This cross wall closes the wheel bay of a low rack carrier. One drawing must serve both ends, 40 pieces a year. Datum: centre line and floor.

1. Follow the body: 1,250 wide, from Z 40 to 420, upper corners R130. Side skirts 6 mm thick lie flush outside it up to Z 175.
2. Join two lengthwise plates at Y ±110 to ±118, Z 200 to 418.
3. Leave room for a lifting spine 174 mm wide, which moves above Z 320.
4. Hold a Ø45 shaft guard tube at Z 241, in a rubber grommet for a Ø52 hole.
5. At one end of the vehicle, carry a Ø50 pivot pin at Z 135, under 8.5 kN. Its flange has four M8 screws on Ø78.
6. Take a sensor bracket on M6 screws at Y ±60, Z 70.
7. Carry a welded jack shelf at Z 188 to 200, loaded with 11 kN.
8. Our mill takes 1,300 mm.
9. At the end without the pin, carry two welded plates, 20 mm thick, that bear the wheels: one at Y 230 to 510, Z 290 to 310, the other at Y -455 to -285, Z 255 to 275.

Plate does the whole job here, since every neighbour meets the wall square on. I use 12 mm S355, cut to the body's outline, with the skirts' 6 mm notched out of both edges.

The pin decides the accuracy. Its bore is finished on the mill, which the 1,250 mm width still allows, and the pressure is only 8,500 / (50 × 12) = 14 MPa. The four flange holes are tapped M8 in the plate. Both ends get the bore, so there is one part to cut and stock.

Between the lengthwise plates the wall is open from Z 210 upward, which clears the spine. A rounded tongue, 80 mm wide, stands up in that opening to hold the guard tube's grommet.

Two windows on each side lighten the wall: 200 × 80 and 150 × 150. The strip round the pivot stays whole, and so does the wall behind the wheel plates. A third window of 100 × 90 on each side, at Y 180 to 280 and Z 235 to 325, would save only 1.7 kg in all, and 50 mm of the upper wheel plate's 280 mm weld seam would lie over the hole.

The model, in build123d:

```python
"""Bulkhead, drawn lying flat: X here is the brief's Y, Y is its Z (height above the floor), and the thickness runs along Z."""

import math
from build123d import *

CUT = Mode.SUBTRACT
SIDES = (1, -1)


def polar(radius, angle):
    return radius * math.cos(math.radians(angle)), radius * math.sin(math.radians(angle))


def bolt_circle(d, count, start=0):
    return [polar(d / 2, start + 360 * k / count) for k in range(count)]


DECK = 420
SKIRT_Z = 40
HALF_W = 625
SHOULDER_R = 130
RIB_T = 12
RAIL_Y, RAIL_T, RAIL_STEP_Z = 110, 8, 200
SKIRT_T = 6
DOOR_Z = 175
FLOOR_T = 6
SKIRT_IN = HALF_W - SKIRT_T
COVER_T = 2
BRACKET_T = 3
WHEEL_Y = 370
PLATE_T = 20
BUNDLE = [(14, 0), (8, -16), (10, 16)]  # a drive unit's power, feedback and steering cables: diameter, place beside the axis
BUNDLE_Z = 358
PIVOT_Z = 135
PIVOT_D = 50
PIVOT_SCREWS = bolt_circle(78, 4, 45)
LOOP_CLAMP = (575, 236)
TRUNK_D = 8
BEAM_T = 8
SHELF_Z = 200
JACK_H = 82
SHAFT_Z = SHELF_Z + JACK_H / 2
SHAFT_TUBE = (45, 2)
TONGUE_R = 40
TRACK_SCREW = (60, 70)
TUNNEL_CABLE = (-582, 298)
DRIVE_CABLE = (WHEEL_Y, 355)
RUBBER_GRIP = 0.4  # how much a grommet is over its hole
GROMMETS = {  # hole, wall, and each cable's diameter and place; they are split, so that a lead keeps its plugs
    "Floor grommet": (32, FLOOR_T, [(4, 0, 0)]), "Charge grommet": (32, FLOOR_T, [(8, 0, 6), (8, 0, -6)]), "Floor blank": (32, FLOOR_T, []),
    "Shelf grommet": (24, RIB_T, [(5, 0, 0)]), "Skirt grommet": (18, SKIRT_T + BRACKET_T, [(4, 0, 0)]),
    "Plate grommet": (40, PLATE_T, [(TRUNK_D, 0, 0)]), "Inlet grommet": (25, BEAM_T, [(TRUNK_D, 0, 0)]), "Beam grommet": (12, BEAM_T, [(4, 0, 0)]),
    "Drive grommet": (50, COVER_T, [*[(d, x, BUNDLE_Z - DRIVE_CABLE[1]) for d, x in BUNDLE], (4, 7, -13), (4, -7, -13)]),
    "Limit grommet": (50, COVER_T, [(4, 0, -6), (4, 0, 6)]), "Gland blank": (50, COVER_T, []),
    "Button grommet": (32, COVER_T, [(5, 0, 6)]), "Side grommet": (32, COVER_T, [(5, 0, 6), (7, 0, -6)]),
    "Tunnel grommet": (32, RAIL_T, [(TRUNK_D, -LOOP_CLAMP[0] - TUNNEL_CABLE[0], -3), (7, -5, 7), (5, -7, -7)]),
    "Motor grommet": (50, RAIL_T, [(17, -6, 0), (8, 12, 0)]), "Rail blank": (50, RAIL_T, []), "Tube grommet": (52, RIB_T, [(SHAFT_TUBE[0] - RUBBER_GRIP, 0, 0)])}


def circles(d, points, mode=CUT):
    with Locations(*points):
        Circle(d / 2, mode=mode)


def windows(length, height, radius, points):
    with Locations(*points):
        RectangleRounded(length, height, radius, mode=CUT)


def span(x, y, mode=Mode.ADD):
    with Locations((sum(x) / 2, sum(y) / 2)):
        Rectangle(abs(x[1] - x[0]), abs(y[1] - y[0]), mode=mode)


def grommet_holes(name, points):
    circles(GROMMETS[name][0], points)


def shaft_tongue():
    span((-TONGUE_R, TONGUE_R), (RAIL_STEP_Z, SHAFT_Z))
    circles(2 * TONGUE_R, [(0, SHAFT_Z)], Mode.ADD)
    grommet_holes("Tube grommet", [(0, SHAFT_Z)])


def hull_section():
    with BuildSketch() as section:
        span((-HALF_W, HALF_W), (SKIRT_Z, DECK))
        fillet(section.vertices().group_by(Axis.Y)[-1], SHOULDER_R)
        for s in SIDES:
            span((s * SKIRT_IN, s * HALF_W), (SKIRT_Z, DOOR_Z), CUT)
        circles(PIVOT_D, [(0, PIVOT_Z)])
        circles(8, [(y, PIVOT_Z + z) for y, z in PIVOT_SCREWS])
    return section.sketch


with BuildPart() as part:
    with BuildSketch():
        add(hull_section())
        span((-RAIL_Y, RAIL_Y), (RAIL_STEP_Z + 10, DECK), CUT)
        shaft_tongue()
        windows(200, 80, 25, [(s * 255, 120) for s in SIDES])  # all windows end below the wheel plates' weld seams
        windows(150, 150, 30, [(s * 510, 155) for s in SIDES])
        circles(6, [(s * TRACK_SCREW[0], TRACK_SCREW[1]) for s in SIDES])
    extrude(amount=RIB_T)

result = part.part
```
